One fastener is to serve two places in the handle of an oil filter wrench, 12.5 mm apart, axes parallel. In both it joins two legs of hardened strip, each 2.5 mm thick.

At the first place the legs hold a barrel with a 7.5 mm bore, 15.5 mm long, and swivel on it. The joint must turn with a light drag and no loose rattle. At the second they clamp a spacer 15.4 mm long. Holes in legs and spacer will suit your diameter.

The hand's pull loads the swivel with 18.9 N m, which the legs, 17.9 mm apart middle to middle, pass on as about 1.05 kN each, in opposite directions. Nothing may work loose in oil and damp. At two a tool, we need 200,000 a year.

The bore fixes the shank: 7.2 mm leaves 0.3 mm of play. Shear is then only 1055 / 40.7 = 26 MPa, so soft C10C wire will do, cold headed and zinc plated.

Unlike a pivot that must run free, this joint wants drag. I therefore leave out any shoulder: the shank is plain, 20.4 mm between head and rolled tail, and the clinch squeezes the legs inward. The press sets how hard, lightly on the barrel and tightly on the spacer, so one rivet serves both places.

The head is 11 mm across and 1.8 mm high. With the axes 12.5 mm apart, neighbouring heads still clear each other by 1.5 mm. The tail is hollow and rolls outward to about 10.4 mm, which holds well over the leg's hole without splitting the wire.

The model, in CadQuery:

```python
"""Swivel rivet."""

import math

import cadquery as cq

SHEET = 2.5  # strip of the legs and of the barrel
PLAY = 0.3
LINK_W = 15.5
BARREL_R = 1.5 * SHEET  # the tightest bend that C45 strip takes
NIP = 0.1  # the spacer is this much shorter than the barrel, so the rivets spring the tempered legs onto its ends
HEAD_H = 1.8
HEAD_RIM = 0.8
EDGE_R = 0.3
RIVET_D, RIVET_HEAD_D = 2 * BARREL_R - PLAY, 11  # both handle rivets
HOLLOW_DEPTH, BORE_RATIO, ROLL_RATIO = 0.6, 0.75, 1.45
LEG_GAP = LINK_W - NIP
LEG_Y = LEG_GAP / 2 + SHEET
HANDLE_RIVET = 2 * LEG_Y, RIVET_HEAD_D, RIVET_D, RIVET_D  # no shoulder, so the clinch squeezes the legs


def rivet(length, head_d, shank_d, tail_d):
    """A semi-tubular rivet with its tail rolled over, about the middle of its length, head up."""
    top, bore = length / 2, BORE_RATIO * tail_d / 2
    roll = (ROLL_RATIO * tail_d / 2 - bore) / 2
    under = bore + roll - tail_d / 2
    shoulder = [(shank_d / 2, SHEET - top), (tail_d / 2, SHEET - top)] if tail_d < shank_d else []
    rise = HEAD_H - HEAD_RIM
    dome_r = ((head_d / 2) ** 2 + rise**2) / (2 * rise)
    half_angle = math.atan2(rise, head_d / 2)
    dome_mid = (dome_r * math.sin(half_angle), top + HEAD_H - dome_r * (1 - math.cos(half_angle)))
    return (
        cq.Workplane("XZ")
        .moveTo(0, top + HEAD_H)
        .threePointArc(dome_mid, (head_d / 2, top + HEAD_RIM))
        .polyline(
            [(head_d / 2, top), (shank_d / 2, top), *shoulder, (tail_d / 2, -top)],
            includeCurrent=True,
        )
        .threePointArc((bore + roll, -top - under), (bore + roll + under, -top))
        .lineTo(bore + 2 * roll, -top)
        .threePointArc((bore + roll, -top - roll), (bore, -top))
        .lineTo(0, HOLLOW_DEPTH - top)
        .close()
        .revolve(360, (0, 0, 0), (0, 1, 0))
        .edges()
        .filter(lambda e: e.IsClosed() and e.Center().z > 0)
        .fillet(EDGE_R)
    )


result = rivet(*HANDLE_RIVET)
```
